Used tape from a push-to-clean tool is wound up here, 45° at each push, and must not unwind. In mm from the reel's axis; z 0 is the middle of the tape, positive to the front.

- Post: 4.2 across at the front, 4.0 at the rear.
- Pinion in front, face at z 3.4: it swings 52.5° and back. Two opposite spring pawls reach radius 8.7 from z 1.3 forward and push anticlockwise, seen from the front.
- Case rear: a ring of 32 saw teeth, root radius 6.5, 0.6 deep, from z -3.5 back to -6.6. Spokes at z -2.2 keep the roll flat.
- Case front: a rub rib at z 3.5.
- Tape: 3.4 x 0.1, 8.8 m; each push must wind at least 8. Its end is tied on by hand, and the first three turns are wound on before the case closes.
- Room: a tape pin passes at radius 20.9.

Torque reaches 115 N mm on a full roll. The yearly need is 100,000.

The drum's radius comes from the feed: 10 x π/4 = 7.9 mm on the bare drum, and just over 8 once three turns are on. From radius 10, 8.8 m of 0.1 tape fills to 19.5, so the flange is 20.5, inside the 20.9 limit.

The reel is moulded in acetal, which slides well and makes a good spring. The case's spokes guard the rear, so one flange at the front is enough and the mould opens straight.

Inside the drum, a web separates two jobs. In front of it are 24 drive teeth with a root radius of 8.8. Three teeth make 45°, and the pinion's other 7.5° allows for idle movement. Behind it, a spring arm 0.8 thick carries the backstop's nose into the case's 32 teeth; 45° is exactly four of those. The nose is bevelled, so the teeth press it aside when the case closes.

The tape's end goes through a 1 wide slit in the drum and round a 2 mm peg.

The part in CadQuery (millimetres):

```python
"""Take-up reel."""

from math import cos, degrees, radians, sin, tan
import cadquery as cq

RIB_DRAFT = 0.6
PLAY = 0.2
FIT = 0.05
TAPE_W = 3.4
TRACK = TAPE_W / 2 + 0.3
FLANGE_R, FLANGE_T, DRUM_R, DRUM_BORE, HUB_R, BORE_D = 20.5, 1.2, 10, 8.8, 3.4, 4.3
FLANGE_TOP = TRACK + FLANGE_T
PIN_R = 1
PEG_AT = (0, -6.2)
SLOT, NOSE_AT, FACE_LEAN, NOSE_Z, NOSE_LEAD, WEB_Z, WEB_T = 1, 70, 26, 6, 0.7, 1.1, 1
DRIVE = dict(teeth=24, root=DRUM_BORE, gap=3.5, arm=6.9, thick=0.9, start=-4.8)
CHECK = dict(teeth=32, root=6.5, gap=1, arm=4.6, thick=0.8, start=-5.4)
TOOTH_H = 0.6
ARM_ROOT = 2.5
NOSE_HEEL = 1.3


def level(z):
    return cq.Workplane("XY", origin=(0, 0, z))


def polar(r, angle, centre=(0, 0)):
    return centre[0] + r * cos(radians(angle)), centre[1] + r * sin(radians(angle))


def span(z, x0, x1, y0, y1):
    """A rectangle between limits."""
    return level(z).moveTo((x0 + x1) / 2, (y0 + y1) / 2).rect(abs(x1 - x0), abs(y1 - y0))


def face_angle(r, root):
    """The angle at which a tooth's working face crosses radius r; the face stands square to its pawl."""
    return NOSE_AT - degrees((root - r) * tan(radians(FACE_LEAN)) / r)


def ratchet(z0, z1, teeth, root, gap, **_):
    """The room inside a ring of saw teeth, which stops a pawl that points clockwise."""
    crest = root - TOOTH_H
    tooth = [(crest, face_angle(crest, root) - 0.8), (crest, face_angle(crest, root)), (root, NOSE_AT), (root, NOSE_AT + gap + 1.2)]
    points = [polar(r, a - gap + k * 360 / teeth) for k in range(teeth) for r, a in tooth]
    return level(z0).polyline(points).close().extrude(z1 - z0)


def pawl(heights, root, arm, thick, start, **_):
    """Window, arm and nose of a spring pawl that points clockwise, each between two levels."""
    (window_z0, window_z1), (blade_z0, blade_z1), (nose_z0, nose_z1) = heights
    tip, foot = root - 0.1, root - 0.1 - TOOTH_H
    point, front, back = polar(tip, face_angle(tip, root)), polar(foot, face_angle(foot, root)), polar(foot, NOSE_AT + 6)
    heel = back[0] - NOSE_HEEL
    outline = [(heel, arm + thick), (heel, arm), (front[0], arm), front, point, polar(tip, NOSE_AT + 1), back, (back[0] - PLAY, arm + thick)]
    nose = level(nose_z0).polyline(outline).close().extrude(nose_z1 - nose_z0)
    blade = (
        span(blade_z0, start - ARM_ROOT, back[0] - PLAY, arm, arm + thick)
        .extrude(blade_z1 - blade_z0)
        .union(level(blade_z0).polyline(outline).close().extrude(blade_z1 - blade_z0))
    )
    window = span(window_z0, start, front[0] + SLOT, arm - SLOT, arm + thick + SLOT).extrude(window_z1 - window_z0)
    return window, blade, nose


def lead_in(end, rise, root, **_):
    """A cone that bevels the free end of a pawl's nose, so that the teeth press it aside as they go together."""
    return (
        cq.Workplane("XZ")
        .polyline([(root - TOOTH_H - 0.1, end), (root, end), (root, end + rise)])
        .close()
        .revolve(360, (0, 0, 0), (0, 1, 0))
    )


def reverse(body):
    """The same pawl or ratchet, for the other way round."""
    return body.mirror("YZ")


def reel(web_z):
    """Flange, hub, and a drum that is cored up to its web and slit for the tape's end."""
    wheel = (
        cq.Workplane("XZ")
        .polyline([(BORE_D / 2, -TRACK), (HUB_R - FIT, -TRACK), (HUB_R, web_z), (DRUM_BORE, web_z), (DRUM_BORE + FIT, -TRACK), (DRUM_R - FIT, -TRACK),
                   (DRUM_R, TRACK), (FLANGE_R, TRACK), (FLANGE_R, FLANGE_TOP), (BORE_D / 2 + FIT, FLANGE_TOP)])
        .close()
        .revolve(360, (0, 0, 0), (0, 1, 0))
    )
    depth = WEB_Z + TRACK
    length = DRUM_R - DRUM_BORE + 2
    flare = 2 * depth * tan(radians(RIB_DRAFT))
    slit = (
        cq.Workplane("XY", origin=(0, -(DRUM_R + DRUM_BORE) / 2, -TRACK))
        .rect(SLOT + flare, length + flare)
        .workplane(offset=depth)
        .rect(SLOT, length)
        .loft()
    )
    return wheel.cut(slit)


# drive ratchet
drive = reverse(ratchet(WEB_Z, FLANGE_TOP, **DRIVE)).cut(level(WEB_Z).circle(HUB_R).extrude(FLANGE_TOP - WEB_Z))

# backstop
window, blade, nose = pawl([(WEB_Z - WEB_T, WEB_Z), (-TRACK, WEB_Z), (-NOSE_Z, -TRACK)], **CHECK)

# the tape's end is tied round this peg
peg = level(-TRACK).center(*PEG_AT).circle(PIN_R).extrude(WEB_Z - WEB_T + TRACK)

result = (
    reel(WEB_Z - WEB_T)
    .cut(drive)
    .cut(window)
    .union(blade)
    .union(nose)
    .cut(lead_in(-NOSE_Z, NOSE_LEAD, **CHECK))
    .union(peg)
)
```
